Design the plate on which a 3.5 in disk drive (0.7 kg, 101.6 x 147 mm) sits in a rack server and by which a technician lifts it out from above; 16,000 a year. From the middle of the drive's plug end, with y positive away from the drive, its bottom screws are at x = ±47.6, y = -41.3 and -117.5, each in a rubber grommet with a 6.2 mm neck. The server's floor offers 4 mm pins at (-20, 6) and (30, -153), and quarter-turn locks, whose ferrules press into 6.4 mm holes, at (-31, 6) and (0, -153). Two rails at x = ±39.5 support the plate. The cable plug covers x = 0 to 44 in front of the drive, leads run from y = 13.5 outward, and the next drive stands 105.5 mm to the side. The drive's underside is 3.5 mm above that of the plate.

At 16,000 a year a progressive die pays, so the plate is a strip part in 1 mm galvanised steel: pierced, coined, embossed, bent and parted off in one tool.

It is 104 mm wide, leaving 1.5 mm to the next carrier. At the plug end only a tongue from x = -42 to -13 reaches forward. It passes beside the cable plug, holds one pin hole and one lock, and stops at y = 12.5, short of the leads. The far end extends 12.5 mm past the drive for the second pair.

Pin holes are 4.5 mm for 4 mm pins, so the plate drops on easily. Beside the tongue a 10 mm wide tab is bent up to 24 mm, where fingers can grip it in front of the drive. Square upper corners in 1 mm sheet could cut those fingers, so both are rounded to 3 mm, and the tab's edges are coined free of burr before it is bent up.

A 36 x 106 mm window saves weight. Two ribs, 120 mm long, stiffen the strips beside it. They rise 1.5 mm above the sheet and leave 1 mm to the drive.

CAD program (OpenSCAD, mm):

```openscad
// Carrier. Under one drive; its tab lifts the plug end out from between the neighbours

$fn = 96;

T = 1; // sheet, and its inside bend radius
DRIVE = [101.6, 147, 26.1];
DRIVE_HOLES = [for (y = [41.28, 117.48], s = [-1, 1]) [s * 95.25 / 2, -y]];
CARRIER_LOCKS = [[-31, 6], [0, -153]];
CARRIER_PINS = [[-20, 6], [30, -153]];
CARRIER_RIBS = [[-28, -76], [28, -76]];
RIB = [3, 120, 1.5];
TONGUE = 12.5; // the carrier reaches so far past its drive, and leaves a lane for the leads between two rows
LIFT_TAB = [-10.5, 10, 24]; // on the tongue: x, width, height
CARRIER_OUTLINE = [
    [-52, -DRIVE[1] - TONGUE], [52, -DRIVE[1] - TONGUE], [52, -8], [-13, -8],
    [-13, TONGUE], [-42, TONGUE], [-42, -8], [-52, -8]
];
CARRIER_WINDOW = [[-18, -130], [18, -130], [18, -24], [-18, -24]];
GROMMET_D = 6.2;
LOCK_D = 6.4;
PIN_HOLE = 4.5;
eps = 0.01;

// Polygon with all its corners, inner and outer, rounded to r.
module outline(points, r) {
    offset(r = r) offset(r = -2 * r) offset(delta = r) polygon(points);
}

module holes(points, d) {
    for (p = points) translate(p) circle(d = d);
}

// Field that is w x l on top; its walls run on to eps below z = 0.
module field(w, l, h) {
    hull()
        for (x = [-1, 1], y = [-1, 1])
            translate([x * (w / 2 - 1), y * (l / 2 - 1), -eps])
                cylinder(h = h + eps, r1 = h + 1 + eps, r2 = 1);
}

// Raised fields with 45 degree walls in a sheet that lies on z = 0.
module emboss(points, w, l, h) {
    difference() {
        union() {
            children();
            for (p = points) translate([p[0], p[1], T]) field(w, l, h);
        }
        for (p = points) translate(p) field(w, l, h);
    }
}

function arc(c, r, from, to, n = 24) =
    [for (i = [0 : n]) let (a = from + (to - from) * i / n) c + r * [cos(a), sin(a)]];

module tab() {
    tab_x = LIFT_TAB[0];
    tab_w = LIFT_TAB[1];
    tab_h = LIFT_TAB[2];
    bend = [tab_x - 1.5 * T, 2 * T];

    intersection() {
        translate([0, TONGUE + eps, 0])
            rotate([90, 0, 0])
                linear_extrude(tab_w + 2 * eps)
                    polygon(concat(
                        [[tab_x - 5, 0]],
                        arc(bend, 2 * T, -90, 0),
                        [[tab_x + T / 2, tab_h], [tab_x - T / 2, tab_h]],
                        arc(bend, T, 0, -90),
                        [[tab_x - 5, T]]
                    ));

        // fingers grip here: no square corners, and edges free of burr
        translate([tab_x - 6, TONGUE - tab_w, 0])
            rotate([90, 0, 90])
                linear_extrude(8)
                    offset(r = 3) offset(delta = -3)
                        translate([0, -5]) square([tab_w, tab_h + 5]);
    }
}

module sheet() {
    linear_extrude(T)
        difference() {
            outline(CARRIER_OUTLINE, 2);
            outline(CARRIER_WINDOW, 4);
            holes(DRIVE_HOLES, GROMMET_D);
            holes(CARRIER_PINS, PIN_HOLE);
            holes(CARRIER_LOCKS, LOCK_D);
        }
}

emboss(CARRIER_RIBS, RIB[0], RIB[1], RIB[2]) {
    sheet();
    tab();
}
```
